Two power modules of 8 kg lie one above the other on shelves in a charger cabinet, and a cheek at each end, 6,000 a year, ties the shelves to a mounting plate and lets the modules' cooling air, 320 m³/h in all, pass lengthwise. From the cheek's inner face, the plate and the rack's mid-height, the shelves' side lips cover 95 to 107 mm below and 1 to 13 above; module ears land 171 mm out with M4 screws 12.3 mm outboard at 19 and 89 above and below, and a door switch takes one at mid-height. An air duct's foam frame, 150 x 204 mm inside and 6 mm wide, presses on one cheek's outer face, centred 87 mm out; the modules end 6 mm from the plate, relays 50 mm high stand 6.3 mm outboard, and the cabinet's opening ends 22 mm outboard.

The cheek is bracket and air passage in one: a Z of 2 mm galvanised sheet, laser-cut and bent twice, 218 mm high and 171 mm deep.

The foot turns inward, because outside it would hit the relays. With 2 mm of sheet and a 3.1 mm screw head it still fits in the 6 mm behind the modules. The front flange turns outward to meet the ears and ends 20 mm out, inside the cabinet's opening.

Two windows of 80 x 150 mm pass the air at 0.089 / (2 × 0.012) = 3.7 m/s. The 28 mm bar between them and the 15 mm strips at the ends leave metal for the shelves' lips and the duct's foam.

Each cheek carries one module's weight, 78 N, 89 mm from the plate. Its upper foot screw, 189 mm above the lower edge, holds 78 × 89 / 189 = 37 N.

The five M4 threads in the flange and both foot holes are symmetrical about mid-height, so the same piece turned round serves the other end.

The model, in CadQuery:

```python
"""Rack cheek, lying on its foot. x = 0 is its inner face, z = 0 the mounting plate, with the front toward +z, and y = 0 the rack's mid-height, with y up. The foot turns inward, the front flange outward; air passes through its windows."""

import cadquery as cq

SIDES = (-1, 1)
THIN = 1.2
STOUT = 2
CLEAR = {3: 3.4, 4: 4.5, 5: 5.5, 6: 6.6, 8: 9}
BACK = -20
PLATE_STANDOFF = 8
PLATE_Y = BACK - PLATE_STANDOFF - STOUT
MODULE_L, MODULE_D, MODULE_H, MODULE_T = 400, 166, 104, 1
MODULE_Y = -202
MODULE_Z = (176, 284)
MODULE_PLAY, EAR_SCREW, EAR_PITCH = 0.5, 14, 70
RACK_Z = (sum(MODULE_Z) + MODULE_H) / 2
RACK_H = 218
RACK_HALF, RACK_DEPTH = MODULE_L / 2 + MODULE_PLAY + THIN, PLATE_Y - MODULE_Y - MODULE_T
RACK_FEET = [(-11, y) for y in (-80, 80)]
RACK_WINDOW, RACK_WINDOW_OUT = (80, 150, 8), RACK_DEPTH - MODULE_D / 2 - 1  # and its middle, from the plate


def cheek_taps():
    x = MODULE_L / 2 + EAR_SCREW - RACK_HALF
    return [(x, 0)] + [(x, z + MODULE_H / 2 - RACK_Z + side * EAR_PITCH / 2) for z in MODULE_Z for side in SIDES]


# Bent sheet: each bend has an inner radius of STOUT and an outer one of twice that
cheek = (
    cq.Workplane("XZ")
    .moveTo(-18, 0)
    .lineTo(-STOUT, 0)
    .tangentArcPoint((STOUT, 2 * STOUT), relative=False)
    .lineTo(STOUT, RACK_DEPTH - 2 * STOUT)
    .tangentArcPoint((2 * STOUT, RACK_DEPTH - STOUT), relative=False)
    .lineTo(20, RACK_DEPTH - STOUT)
    .lineTo(20, RACK_DEPTH)
    .lineTo(2 * STOUT, RACK_DEPTH)
    .tangentArcPoint((0, RACK_DEPTH - 2 * STOUT), relative=False)
    .lineTo(0, 2 * STOUT)
    .tangentArcPoint((-STOUT, STOUT), relative=False)
    .lineTo(-18, STOUT)
    .close()
    .extrude(RACK_H / 2, both=True)
)

windows = (
    cq.Workplane("YZ")
    .pushPoints([(z + MODULE_H / 2 - RACK_Z, RACK_WINDOW_OUT) for z in MODULE_Z])
    .rect(*RACK_WINDOW[:2])
    .extrude(STOUT)
    .edges("|X")
    .fillet(RACK_WINDOW[2])
)
foot_holes = cq.Workplane("XY").pushPoints(RACK_FEET).circle(CLEAR[4] / 2).extrude(STOUT)
taps = (
    cq.Workplane("XY", origin=(0, 0, RACK_DEPTH - STOUT))
    .pushPoints(cheek_taps())
    .circle(4 / 2)
    .extrude(STOUT)
)

result = cheek.cut(windows).cut(foot_holes).cut(taps)
```
